The visible top of a centrifuge lid; 2,000 a year. Datum: bench under the machine's middle; x right, y back, z up.

It covers a steel plate whose upper face is at z 240.5. The plate spans x ±137.2 and y −165.7 to 158.5, and its side and front edges turn down to z 229.5. Two 2.9 screws come up through it at (±102, 131). A 52 mm hole in it, at (0, −7), serves both sight and cooling air; the air must enter at the rear. Six M4 clinch nuts, 7.9 across, stand on the plate's upper face at (20, −131), (54, −131), (±68.5, 150.2) and (±96.5, 150.2); with their screws' ends they reach up to z 244.2. The pane is 26.8 across, its top at z 260, with a 33.8 flange below.

Hinges 42 wide pass under the plate's rear edge at x ±82.5. The deck lies at z 225, and the lid may reach z 300. Hands press the front edge with up to 50 N daily, and people lean there with 300 N. Ethanol wipes.

The steel plate takes the heavy loads, so the shell can be a 3 mm injection moulding in flame-retardant ABS. Its skirt ends at z 229, which hides the plate's edges and leaves 4 mm above the deck.

Ribs 1.5 mm thick end at z 240.5 and are bonded to the plate, so a leaning hand loads the steel. The screws enter two 6 mm bosses.

The rear skirt has three notches. The outer two, 43 to 44 mm wide, clear the hinges. The middle one is about 90 mm wide and 4 mm higher than the plate, and lets air in above it. The ribs at x ±60 lead that air forward to the plate's hole.

The window sits at the bottom of a dish, where the shell comes down to z 260. Its 27 mm opening takes the pane flush, with the flange bonded underneath. Sloping notch sides let the mould's core shut against the cavity.

The model, in CadQuery:

```python
"""Lid shell."""

import math

import cadquery as cq

WALL = 3
INSIDE_R = WALL / 2  # the mouldings' inside corners
Y_REAR = 163
Y_AXIS = 20
LID_HALF, LID_FRONT, Z_LID, Z_SHOULDER, Z_CREST, Z_CROWN, CREST_HALF = 141, -171, 229, 251, 260.5, 263, 109
U_R, U_FADE, U_RISE = 87, -140, 0.75
Z_PLATE = 239
PLATE_T = 1.5
Y_GLASS = -7
Z_GLASS = 260
GLASS_D = 27
DISH_D = 48
LID_SCREWS = [(x, 131) for x in (-102, 102)]
HINGE_PITCH = 165
HINGE_W = 42


def lid_section(inset):
    """Upright sides, hollow shoulders and a low crown."""
    half, shoulder, crest = LID_HALF - inset, Z_SHOULDER - inset, Z_CREST - inset
    crest_half = CREST_HALF - inset / 4
    outline = (
        cq.Workplane("XY")
        .moveTo(-half + 0.4, shoulder)
        .lineTo(-half, Z_LID - inset)
        .lineTo(half, Z_LID - inset)
        .lineTo(half - 0.4, shoulder)
        .radiusArc((crest_half, crest), 75)
        .threePointArc((0, Z_CROWN - inset), (-crest_half, crest))
        .radiusArc((-half + 0.4, shoulder), 75)
        .close()
    )
    return cq.Sketch().face(outline.val()).vertices(">Y").fillet(16 - inset).reset()


def lid_body(inset=0):
    section = lid_section(inset)

    # the U-shaped field, which sinks into the crown toward the front
    outlines = [
        cq.Workplane("XY", origin=(0, 0, z - inset))
        .moveTo(r, Y_AXIS)
        .threePointArc((0, Y_AXIS + r), (-r, Y_AXIS))
        .lineTo(8 - r, U_FADE)
        .lineTo(r - 8, U_FADE)
        .close()
        .val()
        for z, r in ((Z_CREST - 1, U_R + 6), (Z_CREST + 7, U_R - 8))
    ]
    rising = cq.Plane(cq.Location((0, U_FADE, -0.1), (90 + U_RISE, 0, 0)) * cq.Location((0, 0, 10)))
    field = cq.Workplane(obj=cq.Solid.makeLoft(outlines, True)).intersect(
        cq.Workplane(rising).placeSketch(section).extrude(-2 * Y_REAR)
    )

    side = (
        cq.Workplane("YZ", origin=(-200, 0, 0))
        .polyline(
            [
                (LID_FRONT + inset - 0.5, Z_LID - 4),
                (Y_REAR - inset + 0.1, Z_LID - 4),
                (Y_REAR - inset - 0.9, Z_CROWN + 2),
                (LID_FRONT + inset + 4.5, Z_CROWN + 2),
            ]
        )
        .close()
        .extrude(400)
    )
    body = cq.Workplane("XZ", origin=(0, 200, 0)).placeSketch(section).extrude(400).intersect(side)

    def is_crest(edge):
        return edge.geomType() == "LINE" and edge.Center().z > Z_SHOULDER + 1

    return (
        body.edges()
        .filter(lambda e: e.Center().z > Z_LID + 1 and not is_crest(e))
        .fillet(INSIDE_R if inset else 2)
        .union(field)
    )


def lid_notches():
    """In the rear skirt, for the hinges and the air."""
    seat = Z_PLATE + PLATE_T
    lean = 20 / math.tan(math.radians(87))
    notches = cq.Workplane("XZ", origin=(0, Y_REAR + WALL + 1, 0))
    for x, wide, top in (
        (-HINGE_PITCH / 2, HINGE_W + 3, seat),
        (0, 91, seat + 4),
        (HINGE_PITCH / 2, HINGE_W + 3, seat),
    ):
        notches = notches.polyline(
            [
                (x - wide / 2, top - 20),
                (x + wide / 2, top - 20),
                (x + wide / 2 - lean, top),
                (x - wide / 2 + lean, top),
            ]
        ).close()
    return notches.extrude(2 * (WALL + 1))


seat = Z_PLATE + PLATE_T

# ribs that the plate is bonded to; the inner pair leads the air in
ribs = (
    cq.Workplane("XY", origin=(0, 0, seat))
    .pushPoints([(x, 0) for x in (-128, -60, 60, 128)])
    .rect(1.5, 400)
    .extrude(30, taper=-0.5)
)
cross_rib = cq.Workplane("XY", origin=(0, -155, seat)).rect(400, 1.5).extrude(30, taper=-0.5)

room = lid_body(WALL).cut(ribs).cut(cross_rib)
for x, y in LID_SCREWS:
    room = room.cut(cq.Solid.makeCone(3, 3.3, 25, cq.Vector(x, y, seat)))
    room = room.union(cq.Solid.makeCone(1.2, 1, Z_CREST - WALL - seat, cq.Vector(x, y, seat)))
room = room.cut(
    cq.Solid.makeCone(GLASS_D / 2 + 4, DISH_D / 2 + 10, 8, cq.Vector(0, Y_GLASS, Z_GLASS - WALL))
)

shell = (
    lid_body()
    .cut(room)
    .cut(cq.Solid.makeCone(GLASS_D / 2 + 2, DISH_D / 2 + 3, 6.5, cq.Vector(0, Y_GLASS, Z_GLASS)))
    .cut(cq.Workplane("XY", origin=(0, Y_GLASS, Z_GLASS - 1.5 * WALL)).circle(GLASS_D / 2).extrude(3 * WALL))
    .cut(lid_notches())
)

result = shell
```
